Our counterbalanced truck is still short of weight at its hood end. Two stacks of ballast stand on the drive deck, one each side, and end at z 750 over the ground. Add at least 65 kg in all on top of them, in four equal pieces that fit either side; 800 pieces a year.

The room, with x from the truck's centreline and y from the bumper: body wall at x 390, and 9 mm must stay free beside it for weld fillets. The hood's inside comes back to y 155 in the middle part of its front at z 890. Its outer corner there lies near x 395, y 178, rounded to about 67 mm. Wiring starts at y 400. The drive motor turns within 140 mm of x 0, y 310.

M20 bolts run up through each stack at x 296, y 225 and y 355, and must clamp these pieces too. No piece over 25 kg, as they are placed by hand.

Weight in a small space calls for solid steel, and nothing here needs accuracy. So each piece is flame cut from 70 mm S235 plate and drilled.

It measures 170 × 210 mm and weighs 0.0339 m² × 0.07 m × 7850 = 18.6 kg. Four make 74 kg, and one person can place each of them. Two pieces per side end at z 890.

The length is what the room allows. The slab runs from y 180 to y 390, 25 mm behind the hood's front and 10 mm ahead of the wiring.

The outer front corner has a 60 mm radius, because a square one would touch the rounded corner of the hood. The other corners have 20 mm. Turned over, the same piece fits the other side, so there is only one kind to cut.

Two 22 mm holes pass the M20 bolts with room for a stack that isn't quite straight.

CAD program (CadQuery, mm):

```python
"""Top ballast, as it lies on the truck's right: x = 0 is 296 from the truck's centreline, y = 0 is 335 from the bumper, and z = 0 is the piece's underside."""

import cadquery as cq

SIDE_SLAB = (170, 370, 70)
TOP_SLAB_Y = (-155, 55)
SIDE_SLAB_HOLES = ((-50, 120), (-110, 20))
CLEAR = {3: 3.4, 4: 4.5, 5: 5.5, 6: 6.6, 8: 9, 10: 11, 12: 13.5, 16: 17.5, 20: 22}


def side_slab(front, back, holes):
    # One corner follows the hood
    return (
        cq.Workplane("XY", origin=(0, front, 0))
        .box(SIDE_SLAB[0], back - front, SIDE_SLAB[2], centered=(True, False, False))
        .edges("|Z and (<X or >Y)")
        .fillet(20)
        .edges("|Z and >X and <Y")
        .fillet(60)
        .faces(">Z")
        .workplane(origin=(0, 0, 0))
        .pushPoints([(0, y) for y in holes])
        .hole(CLEAR[20])
    )


slab = side_slab(*TOP_SLAB_Y, SIDE_SLAB_HOLES[1])

result = slab
```
